A pool robot's brush roller hangs between swinging arms. Each arm is a hollow cover closed on its inboard side by this part, which in half of the arms also carries an idler gear.

Datum: pivot axis and the arm's inboard face; x toward the roller, s outboard.

- Pivot: a wheel hub of about 19.8 mm, turning at up to 30 rpm. The wheel's rim ends at s -7.5.
- Roller journal: about 19.8 mm, at x 115, up to 73 rpm.
- In the arms with an idler, the gears on hub and journal start at s 4.5. In the others, a collar on the journal does.
- Idler at x 73: teeth from s 4.5 to 21.5, hub from s 4.5 to 19.7, bore 10.2 mm at the inboard end, tapering to 9.9 mm at the other. Its load on the bearing is 96 N running and 940 N if the roller jams.
- The cover's cavity is a teardrop of radius 57.5 round the pivot and 29.5 round the roller. Its inner post ends at s 20 over the idler, with a 4.2 mm screw through a 4.6 mm hole in it.
- Runs under water without grease.
- 8,000 a year.

Plate, bearings and idler pin in one moulding fix all three centres in the same tool, which the gears need. ASA matches the sun and chlorine on the outside of the robot.

The plate is 3 mm thick and sits in the cover with 0.2 mm of room. Both bearings are bores of 20.1 mm at the plate's inboard face. From there the pivot's opens slightly to each side and the roller's outboard only, so they run wet with about 0.3 mm of play. At the pivot a collar extends inboard to s -6.2. That makes the bearing 9.2 mm long and still leaves 1.3 mm to the wheel.

The idler turns on a 10 mm pin that reaches s 20. As a free cantilever it would see about 85 MPa in a jam, more than ASA bears. So it ends against the cover's post, and the screw enters its end. With that joint holding its end sideways it sees about 29 MPa; whether the joint holds in a jam has to be tested.

A raised ring round the pin keeps the gear 1.2 mm off the plate. The pin rises from this ring with a radius of 1 mm. At a sharp corner, of 0.1 mm or so, the jam's 29 MPa would peak at about three times as much, near 90 MPa, and could start a crack. The radius holds the peak to about 1.7 times, or 49 MPa. That is still about where ASA yields, so the jam test has to cover this root too. The gear's bore would foul the radius, so the gear's designer is asked for a chamfer of 1.2 mm on its inboard edge. The rim has a small flat, which gives the gate's stub room inside the cover.

CAD program (CadQuery, mm):

```python
"""Arm plate. The pivot's axis is the y axis, and outboard is -y: the arm's inboard face (s 0) lies at y = -235."""

import math
import cadquery as cq

WALL = 3
DRAFT, BORE_DRAFT = 1, 0.65
PILOT = 3.3
GATE_RELIEF = 0.8  # keeps the stub of a gate off the next piece
TRACK_Y = (190.5, 227.5)
HUB_D = 20
GEAR_MODULE, GEAR_TEETH, PINION_TEETH, GEAR_Y = 2, 52, 21, (239.5, 256.5)
IDLER_PIN = 10
PIN_ROOT_R = 1  # the idler gear's bore needs a chamfer of 1.2 to clear it
IDLER_END = 255
IDLER_AT = GEAR_MODULE * (GEAR_TEETH + PINION_TEETH) / 2
ARM = IDLER_AT + GEAR_MODULE * PINION_TEETH
ARM_R, ARM_TIP_R, ARM_Y = 60, 32, (235, 262)
ARM_GATE_X = 2.7 + GATE_RELIEF - ARM_R  # a flat on the plate's rim


def lean(depth, draft=DRAFT):
    return abs(depth) * math.tan(math.radians(draft))


def turned(profile, x=0):
    """A profile of (radius, height) revolved about the line through x along -y."""
    points = [(radius, -height) for radius, height in profile]
    return cq.Workplane("XY", origin=(x, 0, 0)).polyline(points).close().revolve(360, (0, 0), (0, 1))


def peg(x, d, h0, h1, draft=0):
    return turned([(0, h0), (d / 2, h0), (d / 2 - lean(h1 - h0, draft), h1), (0, h1)], x)


def waisted(x, d, h0, waist, h1):
    """A moulded bore of that diameter at its waist, where two core pins meet."""
    return turned([(0, h0), (d / 2 + lean(waist - h0, BORE_DRAFT), h0), (d / 2, waist), (d / 2 + lean(h1 - waist, BORE_DRAFT), h1), (0, h1)], x)


def teardrop(big, tip):
    """The plate's outline round the pivot and the arm's tip, with the gate's flat."""
    slope = math.asin((big - tip) / ARM)
    s, c = math.sin(slope), math.cos(slope)
    flat = math.sqrt(big**2 - ARM_GATE_X**2)
    return (
        cq.Workplane("XZ", origin=(0, -ARM_Y[0], 0))
        .moveTo(ARM_GATE_X, flat)
        .threePointArc((0, big), (big * s, big * c))
        .lineTo(ARM + tip * s, tip * c)
        .threePointArc((ARM + tip, 0), (ARM + tip * s, -tip * c))
        .lineTo(big * s, -big * c)
        .threePointArc((0, -big), (ARM_GATE_X, -flat))
        .close()
    )


y0, y1 = ARM_Y[0], ARM_Y[0] + WALL
top, r = GEAR_Y[0] - 0.3, IDLER_PIN / 2

# the idler's ring and pin
idler = (
    turned(
        [
            (0, y1 - 1),
            (7, y1 - 1),
            (7 - lean(top - y1 + 1), top),
            (r - lean(top - y1, 0.6), top),
            (r - lean(IDLER_END - y1, 0.6), IDLER_END),
            (0, IDLER_END),
        ],
        IDLER_AT,
    )
    .edges("%CIRCLE")
    .edges(cq.selectors.RadiusNthSelector(1))
    .fillet(PIN_ROOT_R)
)

plate = (
    teardrop(ARM_R - 2.7, ARM_TIP_R - 2.7)
    .extrude(WALL)
    .union(peg(0, HUB_D + 6, y0 + 1, TRACK_Y[1] + 1.3, 1))
    .union(peg(ARM, HUB_D + 6, y1 - 1, GEAR_Y[0] - 0.3, 1))
    .union(idler)
)
for x in (0, ARM):
    plate = plate.cut(waisted(x, HUB_D + 0.1, TRACK_Y[1], y0, GEAR_Y[0]))
plate = plate.cut(peg(IDLER_AT, PILOT, IDLER_END, y1, 0.6))

result = plate
```
